- Keeps dust off a turning code disc and carries a circuit board above it.
- Stands on a flat metal base, the datum; the board, 54 mm across and 1.6 thick, lies on top.
- Disc: 30 mm across, 3,040 rpm. Its central screw head ends at +8.3.
- Read head on the -x side: reaches radius 22 and is 12 mm wide there. Its two fixing ears, 2.5 mm in radius, are centred at x -17.5, y ±8.5. Its shelf is at +4.4, and a 5 mm high socket under the board sits above that shelf.
- Four M3 x 16 screws on a 43 mm circle, at 45 degrees and every 90, hold board and shroud to the base. At least 4.5 mm of thread must engage.
- The board's underside may carry live tracks. About 90 °C.
- 400 a year, one per encoder.

Height comes first. The read head's shelf and the board's socket add up to 9.4 mm, so the ring is 9.5 mm high. That clears the disc's screw by 1.2 mm and leaves the M3 x 16 screws 4.9 mm of thread in the base.

The board rests directly on the ring, so it must insulate, and it must stay flat when warm. Phenolic laminate tube suits both and is already nearly the right shape. It is turned to 51 mm outside and 34 mm inside, 2 mm clear of the disc, then drilled.

The read head needs a bay in the wall. One curved slot, 8 mm wide on a 19.5 mm radius, follows the ears and opens into the bore. It clears the head's corners by 0.7 mm and leaves a 2 mm wall outside, so the dust cover stays closed.

The screw holes are 3.4 mm and run the full height.

The model, in build123d:

```python
"""Encoder shroud."""

import math
from build123d import *

EDGE = 0.3  # broken edge
CLEAR = {2: 2.4, 3: 3.4, 4: 4.5, 5: 5.5}
SHROUD_D, SHROUD_BORE, SHROUD_H, SHROUD_BAY_R, SHROUD_BAY_W, SHROUD_BAY_ARC = 51, 34, 9.5, 19.5, 8, 52
BOARD_PCD = 43
BOARD_ANGLES = range(45, 360, 90)


def C(size):
    return "chamfer", size


def ring_section(bore, d, length):
    return [(bore, 0, C(EDGE)), (d, 0, C(EDGE)), (d, length, C(EDGE)), (bore, length, C(EDGE))]


SHROUD_SECTION = ring_section(SHROUD_BORE, SHROUD_D, SHROUD_H)


def polar(r, angle):
    return r * math.cos(math.radians(angle)), r * math.sin(math.radians(angle))


def half_section(section):
    """The sketch that a turned piece is revolved from."""
    with BuildSketch() as sketch:
        Polygon(*[(d / 2, z) for d, z, *_ in section], align=None)
        for d, z, *corner in section:
            for kind, size in corner:
                (chamfer if kind == "chamfer" else fillet)(sketch.vertices().sort_by_distance((d / 2, z, 0))[0], size)
    return Plane.XZ * sketch.sketch


def bolt_circle(pcd, angles, z, front=False):
    """Places on a face that looks up, or down if front is set, with their z out of the face."""
    return [Pos(*polar(pcd / 2, a), z) * Rot(180 * front, 0, 0) for a in angles]


def arc_slot(r, arc, width, angle, z):
    """The sketch of a slot that follows a circle, with its middle at the angle."""
    with BuildSketch() as slot:
        with BuildLine() as path:
            CenterArc((0, 0), r, angle - arc / 2, arc)
        SlotArc(path.edge(), width)
    return Plane.XY.offset(z) * slot.sketch


with BuildPart() as shroud:
    revolve(half_section(SHROUD_SECTION), Axis.Z)
    extrude(arc_slot(SHROUD_BAY_R, SHROUD_BAY_ARC, SHROUD_BAY_W, 180, 0), amount=SHROUD_H, mode=Mode.SUBTRACT)  # takes the read head
    with Locations(*bolt_circle(BOARD_PCD, BOARD_ANGLES, SHROUD_H)):
        Hole(CLEAR[3] / 2)

result = shroud.part
```
